- Carries an alternator's rotor between two bearings, with a belt pulley at one end and a coupling flange at the other.
- Stations in mm from the rotor's middle, minus toward the pulley:
  - pulley and fan, bore 17: -76.5 to -61, key 5 x 5 x 12 centred at -67.5
  - M16 x 1.5 nut on its washer: -94.8 to -76.5
  - bearing, bore 17: -43.5 to -31.5
  - rotor core, bore 18 with 0.5 x 45° chamfers, pressed on from the pulley end: -14 to 14
  - bearing, bore 15: 30.5 to 41.5
  - flange, bore 13 with flats 10.5 apart: 101.5 to 107.5
  - M10 nut on its washer: 107.5 to 118.1
  - spacers in the gaps, bores 17.1 and 15.1
- The front nut clamps everything up to the core with 20 kN; the core is sintered iron.
- Belt pull 500 N at -80.5; torque 5 N m; 4,500 rpm.
- 20,000 a year.

Every piece but the key slides on from an end, so the diameters step down from the middle and the shaft can be turned from bar. C45 is ample: the belt bends the 17 mm journal with 500 x 43 / 482 = 45 MPa.

The 20 kN clamp sets the other sizes. In the thread relief, 13.8 mm across, it gives 134 MPa. It ends at a shoulder 24 mm across behind the core, where the pressure is about 120 MPa. A 21 mm shoulder would press on the soft sintered iron with over 300 MPa.

The core's seat is 18.03 mm for a press fit. The pulley's seat is 16.97 mm and the tail 14.9 mm, so each bearing passes freely until it reaches its journal. Journals and core seat are ground between centres, hence the centre holes. A grinding wheel cannot cut a square corner, so those at 14 and 30.5, where the core and the rear bearing stop, have a radius of 0.3 mm, which clears the core's 0.5 mm chamfer and the bearing's 0.6 mm one.

The pulley seat stops at -75, inside the hub, so the nut tightens on the pulley and not on the shaft. Two milled flats 10.45 mm apart drive the flange.

The part in OpenSCAD (millimetres):

```openscad
// Shaft.

$fn = 96;

STACK = 28;
CORE_BORE = 18;
FRONT_BEARING = [17, 40, 12];  // ISO 15 size 6203
FRONT_SEAT = 31.5;
REAR_BEARING = [15, 35, 11];
REAR_SEAT = 30.5;
REAR_FLOAT = 1.7;
FAN_T = 1.5;
KEY_W = 5;
KEY_L = 12;
KEY_SUNK = 3;
FLANGE_Z = 104.5;
FLANGE_BACK_H = 3;
FLANGE_BORE = 13;
FLANGE_BORE_AF = 10.5;
FLANGE_PLAY = 0.05;
SPACER_D = 24;
SPACER_L = FRONT_SEAT - STACK / 2;
FRONT_SEAT_END = FRONT_SEAT + FRONT_BEARING[2];
REAR_SEAT_END = REAR_SEAT + REAR_BEARING[2] + REAR_FLOAT;
FAN_Z = -(FRONT_SEAT_END + SPACER_L + FAN_T);
KEY_Z = FAN_Z + 1 - KEY_L / 2;
FRONT_TIP = -100;
FRONT_SHOULDER = -75;
FRONT_THREAD = 16;
REAR_TIP = 119;
REAR_SHOULDER = 106.5;
REAR_THREAD = 10;
RELIEF_L = 3;
RELIEF_DEPTH = 1.1;
TIP_CHAMFER = 1;
LEAD_IN = 0.5;
GROUND_R = 0.3;  // a grinding wheel cannot cut a square corner; clears the chamfers of the core and the rear bearing
PULLEY_SEAT_D = 16.97;
CORE_SEAT_D = CORE_BORE + 0.03;
COLLAR_D = 21;
TAIL_D = 14.9;
CORE_STOP_D = SPACER_D;  // takes the pulley nut's 20 kN from the core
CORE_STOP_END = REAR_SEAT - 2.5;
FLANGE_SEAT_D = FLANGE_BORE - FLANGE_PLAY;
FLATS_AF = FLANGE_BORE_AF - FLANGE_PLAY;
FLATS_FROM = FLANGE_Z - FLANGE_BACK_H - 0.5;
FLATS_RUNOUT = 3;
CENTRE_D = 4.5;
CENTRE_ANGLE = 60;
CENTRE_DEPTH = CENTRE_D / 2 / tan(CENTRE_ANGLE / 2);


// The round corner between a ground seat of radius r and its shoulder at z.
// The seat lies toward the pulley if way is -1, toward the flange if it is 1.
function ground_corner(r, z, way) =
    [for (a = way < 0 ? [0 : 15 : 90] : [90 : -15 : 0])
        [r + GROUND_R * (1 - cos(a)), z + way * GROUND_R * (1 - sin(a))]];


// (r, z) from the pulley end to the flange end.
module shaft_profile() {
    front = FRONT_THREAD / 2;
    rear = REAR_THREAD / 2;
    seat = PULLEY_SEAT_D / 2;
    tail = TAIL_D / 2;
    front_journal = FRONT_BEARING[0] / 2;
    rear_journal = REAR_BEARING[0] / 2;
    journal_start = -FRONT_SEAT_END;
    journal_end = REAR_SEAT_END;

    polygon([
        [0, FRONT_TIP + CENTRE_DEPTH],
        [CENTRE_D / 2, FRONT_TIP],
        [front - TIP_CHAMFER, FRONT_TIP],
        [front, FRONT_TIP + TIP_CHAMFER],
        [front, FRONT_SHOULDER - RELIEF_L],
        [front - RELIEF_DEPTH, FRONT_SHOULDER - RELIEF_L],
        [front - RELIEF_DEPTH, FRONT_SHOULDER],
        [front, FRONT_SHOULDER],
        [seat, FRONT_SHOULDER + LEAD_IN],
        [seat, journal_start],
        [front_journal, journal_start],
        [front_journal, -STACK / 2],
        [CORE_SEAT_D / 2, -STACK / 2 + 2],
        each ground_corner(CORE_SEAT_D / 2, STACK / 2, -1),
        [CORE_STOP_D / 2, STACK / 2],
        [CORE_STOP_D / 2, CORE_STOP_END],
        [COLLAR_D / 2, CORE_STOP_END],
        [COLLAR_D / 2, REAR_SEAT],
        each ground_corner(rear_journal, REAR_SEAT, 1),
        [rear_journal, journal_end],
        [tail, journal_end],
        [tail, FLATS_FROM],
        [FLANGE_SEAT_D / 2, FLATS_FROM],
        [FLANGE_SEAT_D / 2, REAR_SHOULDER - LEAD_IN],
        [FLANGE_SEAT_D / 2 - LEAD_IN, REAR_SHOULDER],
        [rear, REAR_SHOULDER],
        [rear, REAR_TIP - TIP_CHAMFER],
        [rear - TIP_CHAMFER, REAR_TIP],
        [CENTRE_D / 2, REAR_TIP],
        [0, REAR_TIP - CENTRE_DEPTH]
    ]);
}

// A slot along y, its length taken between the end centres.
module slot(length, width) {
    hull()
        for (side = [1, -1])
            translate([0, side * length / 2])
                circle(d = width);
}


difference() {
    rotate_extrude()
        shaft_profile();

    // keyway
    translate([FRONT_BEARING[0] / 2 - KEY_SUNK, 0, KEY_Z])
        rotate([90, 0, 90])
            linear_extrude(KEY_W)
                slot(KEY_L - KEY_W, KEY_W);

    // two flats drive the flange
    for (side = [1, -1])
        translate([0, side * (FLATS_AF / 2 + FLATS_RUNOUT), (FLATS_FROM + REAR_TIP) / 2])
            rotate([90, 0, 90])
                linear_extrude(2 * TAIL_D, center = true)
                    slot(REAR_TIP - FLATS_FROM, 2 * FLATS_RUNOUT);
}
```
